- **Job:** takes the motor's torque to a clockwise propeller of a toy quadcopter and ties the propeller to its shaft. An anticlockwise propeller must not fit on it.
- **Datum:** rotor axis, z = 0 on top of the upper bush (3 mm outside).
- **Pinion:** 11 teeth, module 0.3, 20°, profile shifted outward by 0.35 module, no backlash allowance of its own. Centres 6.75, face from z 0.2 to 2.6.
- **Shaft:** steel, 1.47 in diameter up to a shoulder at z 0.95, then a knurled 1.3 seat up to z 3.8. In flight the gear must clear the bush by 0.25; at rest it sits on it.
- **Propeller:** hub 5 across, foot at z 2.3, resting at z 8.3. One 1.4 mm tapping screw from above, tip at z 5.1.
- **Loads:** 13,500 rpm; 6.1 mN m when blocked; 0.27 N of lift.
- **Number:** 400,000 a year.

The gear meshes, rubs on a bush at rest and holds a press fit and a screw. Acetal does all of that unlubricated, and moulding puts it in one piece.

The ratio of about 3 comes from 34 teeth: 2 x 6.75 / 0.3 - 11. The profile is shifted inward by 0.35 module to match the pinion, and the teeth are thinned by 0.09 mm for backlash. The face is 1.5 mm, inside the pinion's 2.4. Blocked, a tooth carries 6.1 / 5.1 = 1.2 N. The disc is cored from below to a 0.9 mm web.

A 3.3 mm spigot rises into the propeller. Two flats, 1.35 mm from the axis, carry the torque, so the screw only clamps. The other hand gets three flats, and neither fits the other's socket.

The bore is stepped like the shaft, with 0.05 mm of interference on the seat. A 0.8 mm floor separates it from the screw's pilot. Floor and step stop the press, which sets the 0.25 mm of play.

The part in CadQuery (millimetres):

```python
"""Output gear. The top of the upper bush, z = 0 in the brief, is at z = 29.7 here."""

import math
import cadquery as cq

DRAFT = 1
LEAD_IN = 0.3
PILOT_D = 1.1
MODULE = 0.3
GEAR_TEETH = 34
SHIFT = 0.35
BACKLASH = 0.09
Z_GEAR, GEAR_FACE, GEAR_WEB, GEAR_RIM_R, GEAR_HUB_D = 30.3, 1.5, 0.9, 3.8, 3.4
SPIGOT_D, SPIGOT_FLAT, Z_SPIGOT = 3.3, 1.35, 38  # flats drive the propeller, so its screw carries no torque
FLATS = {-1: 2, 1: 3}  # by the spin: a propeller goes only on a rotor of its own hand
PRESS = 0.05
BUSH_D = 3
Z_TOWER_TOP = 29.7
SHAFT_D = 1.47
Z_SHAFT_TOP = 33.5
END_PLAY = 0.25
GEAR_SEAT_D = 1.3  # 1.36 over its knurl, so it passes through the bushes untouched
GEAR_FLOOR = 0.8  # the gear is pressed on until this floor meets the shaft's end, and its step the shoulder
Z_GEAR_HUB = Z_TOWER_TOP + END_PLAY
Z_SHOULDER = Z_GEAR_HUB + 0.7


def turned_body(profile):
    """A body of revolution about Z from (radius, z) corners."""
    return cq.Workplane("XZ").polyline(profile).close().revolve(360, (0, 0, 0), (0, 1, 0))


def pilot(z_mouth, depth):
    """Pilot hole of a tapping screw with its lead-in; a positive depth goes up."""
    r, lead = PILOT_D / 2, math.copysign(LEAD_IN / 2, depth)
    return turned_body([(0, z_mouth), (r + abs(lead), z_mouth), (r, z_mouth + lead), (r, z_mouth + depth), (0, z_mouth + depth)])


def gear_outline(teeth, shift, thinner):
    """Involute teeth of 20 degrees; a tooth stands on +X."""
    pressure = math.radians(20)
    pitch_r = MODULE * teeth / 2
    base_r, tip_r, root_r = pitch_r * math.cos(pressure), pitch_r + MODULE * (1 + shift), pitch_r - MODULE * (1.25 - shift)
    involute = lambda angle: math.tan(angle) - angle
    half_pitch = (MODULE * (math.pi / 2 + 2 * shift * math.tan(pressure)) - thinner) / 2 / pitch_r
    half = lambda r: half_pitch + involute(pressure) - involute(math.acos(min(1, base_r / r)))
    radii = [base_r + (tip_r - base_r) * k / 4 for k in range(5)]
    polar = lambda r, angle: (r * math.cos(angle), r * math.sin(angle))
    step = 2 * math.pi / teeth
    outline = cq.Workplane("XY").moveTo(*polar(root_r, -half(base_r)))
    for k in range(teeth):
        mid = k * step
        rising = [polar(r, mid - half(r)) for r in radii]
        falling = [polar(r, mid + half(r)) for r in reversed(radii)]
        outline = (
            outline.lineTo(*rising[0])
            .spline(rising[1:], includeCurrent=True)
            .threePointArc(polar(tip_r, mid), falling[0])
            .spline(falling[1:], includeCurrent=True)
            .lineTo(*polar(root_r, mid + half(base_r)))
            .threePointArc(polar(root_r, mid + step / 2), polar(root_r, mid + step - half(base_r)))
        )
    return outline.close()


def drive_spigot(spin, z0, z1):
    """The flatted spigot that turns the propeller, as a full body."""
    section = (
        cq.Sketch()
        .circle(SPIGOT_D / 2)
        .parray(SPIGOT_FLAT + SPIGOT_D / 2, 0, 360, FLATS[spin])
        .rect(SPIGOT_D, SPIGOT_D, mode="s")
    )
    return cq.Workplane("XY", origin=(0, 0, z0)).placeSketch(section).extrude(z1 - z0, taper=DRAFT / 2)


spin = -1

bore_r, mouth_r, face = (GEAR_SEAT_D - PRESS) / 2, SHAFT_D / 2 + 0.02, Z_GEAR + GEAR_FACE
z_web = face - GEAR_WEB

gear = gear_outline(GEAR_TEETH, -SHIFT, BACKLASH).extrude(GEAR_FACE).translate((0, 0, Z_GEAR))
# cored from below to a web, round a hub that rests on the upper bush at standstill
gear = gear.cut(turned_body([(0, Z_GEAR), (GEAR_RIM_R, Z_GEAR), (GEAR_RIM_R - LEAD_IN, z_web), (0, z_web)]))
gear = gear.union(turned_body([(0, Z_GEAR_HUB), (BUSH_D / 2 - 0.1, Z_GEAR_HUB), (GEAR_HUB_D / 2, z_web), (0, z_web)]))
gear = gear.union(drive_spigot(spin, face, Z_SPIGOT).faces(">Z").edges().chamfer(LEAD_IN / 2))
# the shaft's stepped seat from below, the screw's pilot from above, and a floor between them
gear = gear.cut(turned_body([(0, Z_GEAR_HUB), (mouth_r + 0.1, Z_GEAR_HUB), (mouth_r, Z_GEAR_HUB + LEAD_IN), (mouth_r, Z_SHOULDER),
                             (bore_r, Z_SHOULDER), (bore_r, Z_SHAFT_TOP), (0, Z_SHAFT_TOP)]))
gear = gear.cut(pilot(Z_SPIGOT, Z_SHAFT_TOP + GEAR_FLOOR - Z_SPIGOT))

result = gear
```
